Rollers of one kind guide the 8 mm rope of a patient hoist in two places, on plain 8 mm steel pins without lubrication. One pair stands on pins 26 mm apart in a 92 mm long window, with the rope running between them and pressing on one with 520 N, or about 1 kN in a fall; the other pair turns end to end over a 184 mm drum, on a shaft 62.5 mm from its axis, and must keep the rope's turns, whose outside is at 53 mm radius, from climbing out of their grooves. With four in each hoist, 160 are needed a year.

One diameter has to suit both places. With 16 mm, the pair leaves a 10 mm gap for the 8 mm rope, and over the drum the roller's surface lies at 62.5 - 8 = 54.5 mm, 1.5 mm clear of the turns. A turn can't climb over its neighbour through that.

The length is 91 mm. That gives 1 mm of play in the window, and two rollers take 182 mm of the drum's 184.

Acetal runs dry on steel and is gentle on the rope, so the roller is its own bearing. The bore is 8.2 mm, which leaves a wall of 3.9 mm. Spread over the whole bore, 1 kN is only 1,000 / (8 × 91) = 1.4 MPa, though it is higher right under the rope. Rod this slender bends away from the tool, so it is turned against the tailstock and drilled from both ends.

CAD program (build123d, mm):

```python
"""Rope roller."""

from build123d import *

ROPE_ROLLER_D, ROPE_ROLLER_L, ROLLER_PIN_D = 16, 91, 8
LEAD_IN = 0.5


def turned(points, lead=LEAD_IN):
    """Half the section of a round piece from (diameter, z) corners; the outside corners are chamfered."""
    corners = [Vector(d / 2, z) for d, z in points]
    turn = sum(a.cross(b).Z for a, b in zip(corners, corners[1:] + corners[:1]))
    section = []
    for before, here, after in zip(corners[-1:] + corners[:-1], corners, corners[1:] + corners[:1]):
        a, b = before - here, after - here
        if lead and here.X and abs(a.dot(b)) < 1e-6 and a.cross(b).Z * turn < 0 and min(a.length, b.length) > 2.4 * lead:
            section += [here + a.normalized() * lead, here + b.normalized() * lead]
        else:
            section.append(here)
    return outline([(p.X, p.Y) for p in section], plane=Plane.XZ)


def shaft(*rows, bore_d=0):
    """The corners of a stepped shaft from rows of (diameter, from z, to z)."""
    return [(bore_d, rows[0][1]), *[(d, z) for d, z0, z1 in rows for z in (z0, z1)], (bore_d, rows[-1][2])]


def outline(points, radius=0, plane=Plane.XY):
    """A polygon on a plane, with one corner radius or one for each corner."""
    radii = radius if isinstance(radius, (tuple, list)) else [radius] * len(points)
    turns_left = sum(a[0] * b[1] - a[1] * b[0] for a, b in zip(points, points[1:] + points[:1])) > 0
    with BuildSketch(plane) as sketch:
        Polygon(*(points if turns_left else points[::-1]), align=None)
        for point, r in zip(points, radii):
            if r:
                fillet(sketch.vertices().sort_by_distance(point)[0], r)
    return sketch.sketch


with BuildPart() as roller:
    revolve(turned(shaft((ROPE_ROLLER_D, 0, ROPE_ROLLER_L), bore_d=ROLLER_PIN_D + 0.2)), Axis.Z)

result = roller.part
```
